This fitting holds the radio gear at the tail of a small quadcopter, 3,000 a year. Take as datum the point midway between two 4.5 mm standoffs, 10 mm apart, at the underside of a metal deck 3.5 mm thick; 16.5 mm of each standoff is free below, and the deck ends 2 to 5 mm behind them. Ahead of the standoffs it carries a receiver, 10 x 10 x 3.4 mm, plugged in from below. A video antenna with a 3 mm stem and a coaxial lead must point up, back and to one side, clear of the deck, and pilots choose the side. Some use a receiver with a T-shaped antenna, whose two arms need support above the deck. Crashes are frequent, and no screws are available here.

Frequent crashes and no screws point to a soft part pushed onto the standoffs, so I mould it in TPU. Two sleeves surround the posts, but only their top 5 mm grips, with a 4.3 mm bore; below that they are relieved, which keeps the push needed for assembly low.

The receiver stands in a tray 13.2 mm below the deck, with its top inside a collar, and two small beads snap over it. A 6 mm slot in the tray's floor passes the plug. Behind the standoffs a body 12.4 mm long, cored to 1.6 mm walls, carries two slanted tubes, one for each side. Their 2.8 mm bores hold a 3 mm stem by friction, and the lead comes out into the hollow. Two eyes with 6 mm bores stand above the deck for a T antenna.

The shape faces several ways, so the injection mould needs side slides for the eyes and the tray's window, and loose core pins for the tubes.

The model, in CadQuery:

```python
"""Tail holder. x runs from nose to tail and z up; the brief's datum lies at (52, 0, 34)."""

import math
import cadquery as cq

SKID_T = 5
BOTTOM_T = 2
BAY_H = 27
GUARD_Z = SKID_T + BOTTOM_T
DECK_Z = GUARD_Z + BAY_H
POST_X, POST_Y, SIDE_POST_Y = 52, 5, 50.5
DRAFT = 1  # degrees, for the mould
SLOPE = math.tan(math.radians(DRAFT))
QUARTERS = [(-1, -1), (-1, 1), (1, 1), (1, -1)]
POSTS = [(i * POST_X, j * POST_Y) for i, j in QUARTERS] + [(0, -SIDE_POST_Y), (0, SIDE_POST_Y)]
GUARD_H = 10.5
GUARD_TOP = GUARD_Z + GUARD_H
POST_D = 4.5
POST_L = BAY_H
SHANK_L = POST_L - GUARD_H
GRIP = 0.2  # every soft seat is this much under what it holds
SLEEVE_D, SLEEVE_BORE, SLEEVE_RELIEF_D = 7.6, POST_D - GRIP, POST_D + GRIP
TAIL_L, TAIL_W, TAIL_H, TAIL_GRIP_L = 12.4, 17.9, 7.6, 5
TAIL_WALL = 1.6  # cored out from below
EYE_X, EYE_Y, EYE_Z, EYE_D, EYE_BORE, EYE_T, EYE_TOP_T, EYE_STEM_W = 60.7, 4.5, 40.7, 10.8, 6, 4.3, 3.4, 6.8  # for a T antenna, which this receiver doesn't need
EYE_RIM_R = 0.8
TUBE_END, TUBE_WAY, TUBE_L, TUBE_D, TUBE_BORE, TUBE_DEPTH = (65.8, 11, 34.4), (0.5, 0.6, 0.6), 8, 5.6, 2.8, 11  # for video antennas with stems of 3
CRADLE_X, CRADLE_TOP, CRADLE_H, CRADLE_WALL = 45.8, 32.8, 4.6, 1.3  # the collar of the receiver's pocket
RECEIVER_T, RECEIVER_W, RECEIVER_H, RECEIVER_Z, TRAY_LIP = 3.4, 10, 10, 20.8, 1.5  # it stands in a tray below the collar
CRADLE_SLOT_W, BEAD_D, BEAD_L, BEAD_OUT = 6, 1.2, 5, 0.4  # a slot in the tray passes its plug, and two beads snap over it


def eye_plane(j):
    """On the eye's inner face, looking outward, with x down the stem."""
    return cq.Plane(origin=(EYE_X, j * EYE_Y, EYE_Z), xDir=(0, 0, -1), normal=(0, j, 0))


def tube_plane(j):
    return cq.Plane(
        origin=(TUBE_END[0], j * TUBE_END[1], TUBE_END[2]),
        normal=(TUBE_WAY[0], j * TUBE_WAY[1], TUBE_WAY[2]),
    )


def cone(x, y, z, r_low, r_high, height):
    """An upright cone standing on (x, y, z)."""
    return cq.Workplane(obj=cq.Solid.makeCone(r_low, r_high, height, cq.Vector(x, y, z), cq.Vector(0, 0, 1)))


def hanging_block(x_min, top, length, width, height, radius):
    """A rounded block below its top, drafted to narrow downward."""
    return (
        cq.Workplane("YX", origin=(x_min + length / 2, 0, top))
        .sketch()
        .rect(width, length)
        .vertices()
        .fillet(radius)
        .finalize()
        .extrude(height, taper=DRAFT)
    )


def receiver_room():
    """The pocket from its floor up, less the two beads, and the slot through the floor."""
    t, w = RECEIVER_T - GRIP, RECEIVER_W - GRIP
    pocket = cq.Workplane("XY", origin=(CRADLE_X, 0, RECEIVER_Z)).box(
        t, w, CRADLE_TOP - RECEIVER_Z, centered=(True, True, False)
    )
    slot = cq.Workplane("XY", origin=(CRADLE_X, 0, RECEIVER_Z - CRADLE_WALL)).box(
        t, CRADLE_SLOT_W, CRADLE_WALL, centered=(True, True, False)
    )
    beads = (
        cq.Workplane("XZ", origin=(CRADLE_X, 0, RECEIVER_Z + RECEIVER_H + BEAD_D / 2))
        .rarray(t + BEAD_D - 2 * BEAD_OUT, 1, 2, 1)
        .circle(BEAD_D / 2)
        .extrude(BEAD_L / 2, both=True)
    )
    return pocket.union(slot).cut(beads)


def cradle_window():
    """Open to the front and both sides, between the tray and the collar."""
    low, high = RECEIVER_Z + TRAY_LIP, CRADLE_TOP - CRADLE_H
    back = CRADLE_X + (RECEIVER_T - GRIP) / 2
    return cq.Workplane("XY", origin=(back - RECEIVER_T, 0, low)).box(
        2 * RECEIVER_T, TAIL_W, high - low, centered=(True, True, False)
    )


def tail_hollow():
    """Open below; the antennas' leads come out into it."""
    length = TAIL_L - TAIL_WALL - SLEEVE_D / 2 - 0.2
    return (
        cq.Workplane("XY", origin=(POST_X + TAIL_L - TAIL_WALL - length / 2, 0, DECK_Z - TAIL_H - 1))
        .sketch()
        .rect(length, TAIL_W - 2 * TAIL_WALL)
        .vertices()
        .fillet(0.8)
        .finalize()
        .extrude(TAIL_H + 1 - TAIL_WALL, taper=DRAFT)
    )


def eye_outline(j, out):
    """The eye and its stem in one outline, drafted, at a distance out from the inner face."""
    inset = out * SLOPE
    r, half_w, low = EYE_D / 2 - inset, EYE_STEM_W / 2 - inset, EYE_Z - DECK_Z + 1 - inset
    neck = math.sqrt(r**2 - half_w**2)
    return (
        cq.Workplane(eye_plane(j))
        .workplane(offset=out)
        .moveTo(low, -half_w)
        .lineTo(low, half_w)
        .lineTo(neck, half_w)
        .threePointArc((-r, 0), (neck, -half_w))
        .close()
        .val()
    )


def antenna_eye(j):
    """A drafted ring on a stem, thinner toward its top, with a rounded outer rim."""
    blank = cq.Workplane(obj=cq.Solid.makeLoft([eye_outline(j, 0), eye_outline(j, EYE_T + 1)]))
    # the outer face runs on straight into the deck
    deck, top = DECK_Z - EYE_Z, EYE_D / 2 + 1
    lean = (EYE_T - EYE_TOP_T) / (top - deck)
    wedge = (
        cq.Workplane(cq.Plane(origin=(EYE_X, j * EYE_Y, EYE_Z), xDir=(0, j, 0), normal=(j, 0, 0)))
        .polyline([
            (0, -EYE_D),
            (EYE_T + lean * (deck + EYE_D), -EYE_D),
            (EYE_TOP_T, top),
            (EYE_D * SLOPE, top),
            (0, deck),
        ])
        .close()
        .extrude(EYE_D, both=True)
    )
    bore = cq.Workplane(obj=cq.Solid.makeCone(
        EYE_BORE / 2, EYE_BORE / 2 + EYE_T * SLOPE, EYE_T,
        cq.Vector(EYE_X, j * EYE_Y, EYE_Z), cq.Vector(0, j, 0),
    ))
    eye = blank.intersect(wedge).cut(bore)
    cheek = eye.faces("%PLANE").filter(lambda f: j * f.normalAt().y > 0.9)
    return cheek.edges().filter(lambda e: e.Center().z > DECK_Z + 0.1).fillet(EYE_RIM_R)


holder = hanging_block(POST_X, DECK_Z, TAIL_L, TAIL_W, TAIL_H, 1)
for x, y in POSTS[2:4]:
    holder = holder.union(cone(x, y, GUARD_TOP, SLEEVE_D / 2 - SHANK_L * SLOPE, SLEEVE_D / 2, SHANK_L))
holder = holder.union(
    hanging_block(
        CRADLE_X - RECEIVER_T / 2 - CRADLE_WALL,
        CRADLE_TOP,
        POST_X - CRADLE_X + RECEIVER_T,
        RECEIVER_W + 2 * CRADLE_WALL,
        CRADLE_TOP - RECEIVER_Z + CRADLE_WALL,
        0.8,
    )
)
holder = holder.cut(receiver_room()).cut(cradle_window())

for j in (-1, 1):
    holder = holder.union(antenna_eye(j))
    holder = holder.union(cq.Workplane(tube_plane(j)).circle(TUBE_D / 2).extrude(-TUBE_L))
holder = holder.cut(tail_hollow())

for x, y in POSTS[2:4]:  # each sleeve grips only at its top
    grip_z = DECK_Z - TAIL_GRIP_L
    holder = holder.cut(cq.Workplane("XY", origin=(x, y, grip_z)).circle(SLEEVE_BORE / 2).extrude(TAIL_GRIP_L))
    holder = holder.cut(cone(x, y, grip_z - SHANK_L, SLEEVE_RELIEF_D / 2 + 0.1, SLEEVE_RELIEF_D / 2 - 0.05, SHANK_L))
    holder = holder.cut(cone(x, y, grip_z, SLEEVE_RELIEF_D / 2 - 0.05, SLEEVE_BORE / 2, 0.5))
for j in (-1, 1):
    holder = holder.cut(cq.Workplane(tube_plane(j)).circle(TUBE_BORE / 2).extrude(-TUBE_DEPTH))

result = holder
```
